A micro servo's output piece takes 16.7 mN·m from the gear train to the horn and turns the position sensor. It rests on the gear below, the height datum. An 8-tooth pinion of module 0.2, 25°, tip radius 1.05 mm, with teeth 0.38 mm thick on its 1.6 mm pitch circle, drives it at 2.875:1 from 3.075 mm away on the −X side, with teeth up to 2.6 mm. The sensor's shaft comes up the axis to 2.1 mm; it is 0.65 mm thick with a flat 0.22 mm from its axis on the −X side, and mustn't take a push from the horn.

The nylon cover's underside is at 2.8 mm and its top at 4.2 mm, with a 3.03 mm bore. A groove in its underside, 2.05 mm in radius, 170° wide about −X and up to 3.7 mm high, has to limit travel to 70° each way. Horns have a 2.9 mm, 24-tooth spline and a 1 mm screw. Yearly number: 200,000.

Gear, bearing, stop and spline share one axis, so one injection moulding keeps them true. Acetal runs well in a greased nylon bore and yields at 65 MPa, against an estimated 45 in the teeth.

The 23-tooth wheel uses the full 2.6 mm of face. Above it a 3.0 mm journal has 0.03 mm of play in the cover. A lug 30° wide runs in the 170° groove, which leaves 140° of travel. At stall it presses with 16.7 / 1.73 = 9.7 N.

The sensor's shaft enters a flatted socket where five tiny ribs take up the play, since looseness there would be read as an angle error. The socket is 2.4 mm deep, so the shaft never touches its end.

The spline starts 0.3 mm above the cover, is 1.5 mm long and has a chamfer that centres the horn. A 0.8 mm pilot hole takes the horn's screw and stops 1.6 mm above the socket.

The model, in build123d:

```python
"""Output gear."""

import math
from collections import namedtuple
from build123d import *

CASE_H = 16.0
WALL = 0.5
GATE_WELL_D = 0.7
GATE_WELL_DEPTH = 0.1
GATE_WELL_AT = (0, 1.55)
SNUG, PLAY, CLEAR, LEAD_IN = 0.02, 0.05, 0.1, 0.1
BORE_RIBS, BORE_RIB_R, BORE_CRUSH = 6, 0.08, 0.02  # crush ribs that take the play off the sensor shaft; they slip at about 10 N, half of what holds the potentiometer
MOTOR_L = 8.0
MOTOR_Z = WALL + CLEAR + MOTOR_L  # the motor's front face, from the servo's base
PIN_CENTRES = 3.075
Mesh = namedtuple("Mesh", "pinion wheel module angle centres pinion_addendum wheel_addendum pinion_thickness backlash")  # the last four in modules
SLOW_MESH = Mesh(8, 23, 0.2, 25, PIN_CENTRES, 1.25, 0.65, 1.9, 0.05)
TIP_CLEARANCE = 0.2  # in modules
GEAR_1_FACE, GEAR_2_FACE, GEAR_3_FACE, OUTPUT_FACE = 0.5, 0.55, 1.2, 2.6
GEAR_GAP = 0.25
THRUST_H = 0.2
DECK_Z = MOTOR_Z
GEAR_1_Z = DECK_Z + THRUST_H
GEAR_2_Z = GEAR_1_Z + GEAR_1_FACE + GEAR_GAP
GEAR_3_Z = GEAR_2_Z + GEAR_2_FACE + GEAR_GAP
OUTPUT_Z = GEAR_3_Z + GEAR_3_FACE + GEAR_GAP  # a push on the spline goes through the second gear's hub into the deck
JOURNAL_D = 3.0
SPLINE_D, SPLINE_ROOT_D, SPLINE_TEETH, SPLINE_L, SPLINE_CHAMFER = 2.9, 2.6, 24, 1.5, 0.25
SHAFT_PROUD, TIP_D, TIP_H = 1.8, 1.6, 0.5
HORN_PILOT_D, HORN_PILOT_DEPTH = 0.8, 2.5  # for a 1 mm horn screw
SOCKET_SPARE = 0.3  # room over the sensor shaft's end and under its flat
LUG_R, LUG_ANGLE, LUG_H = 1.95, 30, 0.85
POT_SHAFT_D, POT_SHAFT_TOP, POT_SHAFT_FLAT = 0.65, 13.9, 0.22
ON_BASE = (Align.CENTER, Align.CENTER, Align.MIN)
HANGING = (Align.CENTER, Align.CENTER, Align.MAX)


def polar(radius, degrees):
    return radius * math.cos(math.radians(degrees)), radius * math.sin(math.radians(degrees))


def level(z):
    return Plane.XY.offset(z)


def involute(angle):
    return math.tan(angle) - angle


def tip_radii(mesh):
    return mesh.module * (mesh.pinion / 2 + mesh.pinion_addendum), mesh.module * (mesh.wheel / 2 + mesh.wheel_addendum)


def gear_outline(mesh, teeth, tip_r, mate_tip_r, thickness, turn):
    """Involute teeth with fully rounded roots, the first on +X before the turn; the thickness is in modules."""
    alpha = math.radians(mesh.angle)
    base_r = mesh.module * teeth / 2 * math.cos(alpha)
    root_r = mesh.centres - mate_tip_r - TIP_CLEARANCE * mesh.module

    def pressure(radius):
        return math.acos(min(1, base_r / radius))

    def half_angle(radius):
        return math.degrees(thickness / teeth + involute(alpha) - involute(pressure(radius)))

    # the root's round meets both flanks on a tangent
    fillet_r = root_r
    for _ in range(5):
        gap = math.radians(180 / teeth - half_angle(fillet_r))
        fillet_r = root_r / math.cos(gap) + fillet_r * math.tan(gap) * math.tan((math.pi / 2 - pressure(fillet_r) - gap) / 2)
    foot_r = max(base_r, fillet_r)
    flank = [foot_r + (tip_r - foot_r) * k / 4 for k in range(5)]

    with BuildSketch() as outline:
        with BuildLine():
            for k in range(teeth):
                middle = turn + 360 * k / teeth
                for side in (-1, 1):
                    points = [polar(r, middle + side * half_angle(r)) for r in flank]
                    if foot_r > fillet_r:
                        Line(polar(fillet_r, middle + side * half_angle(foot_r)), points[0])
                        ThreePointArc(*points[:3])
                        ThreePointArc(*points[2:])
                    else:
                        ThreePointArc(*points[::2])
                Line(polar(tip_r, middle - half_angle(tip_r)), polar(tip_r, middle + half_angle(tip_r)))
                ThreePointArc(polar(fillet_r, middle + half_angle(foot_r)), polar(root_r, middle + 180 / teeth),
                              polar(fillet_r, middle + 360 / teeth - half_angle(foot_r)))
        make_face()
    return outline.sketch


def wheel_outline(mesh, toward):
    """A wheel stands with a gap toward its pinion, in that direction."""
    (pinion_r, wheel_r), teeth, alpha = tip_radii(mesh), mesh.pinion + mesh.wheel, math.radians(mesh.angle)
    working = math.acos(mesh.module * teeth / 2 * math.cos(alpha) / mesh.centres)
    thickness = math.pi - mesh.pinion_thickness - mesh.backlash + teeth * (involute(working) - involute(alpha))
    return gear_outline(mesh, mesh.wheel, wheel_r, pinion_r, thickness, toward + 180 / mesh.wheel)


def end_chamfer(radius, size):
    """The ring that chamfers the teeth of that tip radius, where they end at z = 0."""
    with BuildPart() as ring:
        with BuildSketch(Plane.XZ):
            Polygon((radius - size, 0), (radius + size, -2 * size), (radius + size, 0), align=None)
        revolve(axis=Axis.Z)
    return ring.part


def gate_well():
    with BuildPart() as well:
        with Locations(GATE_WELL_AT):
            Cone(GATE_WELL_D / 2, GATE_WELL_D / 2 - GATE_WELL_DEPTH, GATE_WELL_DEPTH, align=ON_BASE)
    return well.part


def flatted_round(d, flat):
    """A circle with a flat at that distance from its centre, on the -X side."""
    with BuildSketch() as outline:
        Circle(d / 2)
        with Locations((-flat - d / 2, 0)):
            Rectangle(d, d, mode=Mode.SUBTRACT)
    return outline.sketch


def ribbed_hole(d, play, ribs, rib_r, crush, flat=None):
    """The hole for a round of that size: clear of it all round, but for ribs that it crushes as it goes in. The rib on the flat's side falls outside the hole, so a flatted hole has one fewer."""
    with BuildSketch() as outline:
        if flat:
            add(flatted_round(d + play, flat + SNUG / 2))
        else:
            Circle((d + play) / 2)
        with PolarLocations(d / 2 - crush + rib_r, ribs):
            Circle(rib_r, mode=Mode.SUBTRACT)
    return outline.sketch


def sector(radius, angle):
    """A sector that lies evenly about -X."""
    with BuildSketch() as outline:
        with BuildLine():
            Polyline(polar(radius, 180 - angle / 2), (0, 0), polar(radius, 180 + angle / 2))
            ThreePointArc(polar(radius, 180 + angle / 2), (-radius, 0), polar(radius, 180 - angle / 2))
        make_face()
    return outline.sketch


top_z, shaft_z = CASE_H + SHAFT_PROUD - OUTPUT_Z, POT_SHAFT_TOP - OUTPUT_Z
wheel, socket = wheel_outline(SLOW_MESH, 180), ribbed_hole(POT_SHAFT_D, SNUG, BORE_RIBS, BORE_RIB_R, BORE_CRUSH, POT_SHAFT_FLAT)
with BuildPart() as gear:
    extrude(wheel, amount=OUTPUT_FACE, dir=(0, 0, 1))
    # stop lug
    with BuildSketch(level(OUTPUT_FACE)):
        add(sector(LUG_R, LUG_ANGLE))
    extrude(amount=LUG_H)
    Cylinder(JOURNAL_D / 2, top_z - SPLINE_L, align=ON_BASE)
    with BuildSketch(level(top_z - SPLINE_L)):
        step, mean_r = 180 / SPLINE_TEETH, (SPLINE_D + SPLINE_ROOT_D) / 4
        with BuildLine():
            for k, d in enumerate([SPLINE_D, SPLINE_ROOT_D] * SPLINE_TEETH):
                ThreePointArc(polar(mean_r, (k - 0.5) * step), polar(d / 2, k * step), polar(mean_r, (k + 0.5) * step))
        make_face()
    extrude(amount=SPLINE_L)
    with Locations((0, 0, top_z)):
        add(end_chamfer(SPLINE_D / 2, SPLINE_CHAMFER), mode=Mode.SUBTRACT)
        Cone(TIP_D / 2, TIP_D / 2 - LEAD_IN, TIP_H, align=ON_BASE)
    with Locations((0, 0, top_z + TIP_H)):
        Cylinder(HORN_PILOT_D / 2, HORN_PILOT_DEPTH, align=HANGING, mode=Mode.SUBTRACT)
    # socket for the sensor shaft, keyed by its flat, and deeper than the shaft reaches, so that thrust passes the sensor by
    extrude(socket, amount=shaft_z + SOCKET_SPARE, dir=(0, 0, 1), mode=Mode.SUBTRACT)
    Cone(POT_SHAFT_D / 2 + LEAD_IN, POT_SHAFT_FLAT - PLAY, 3 * LEAD_IN, align=ON_BASE, mode=Mode.SUBTRACT)
    add(gate_well(), mode=Mode.SUBTRACT)

result = gear.part
```
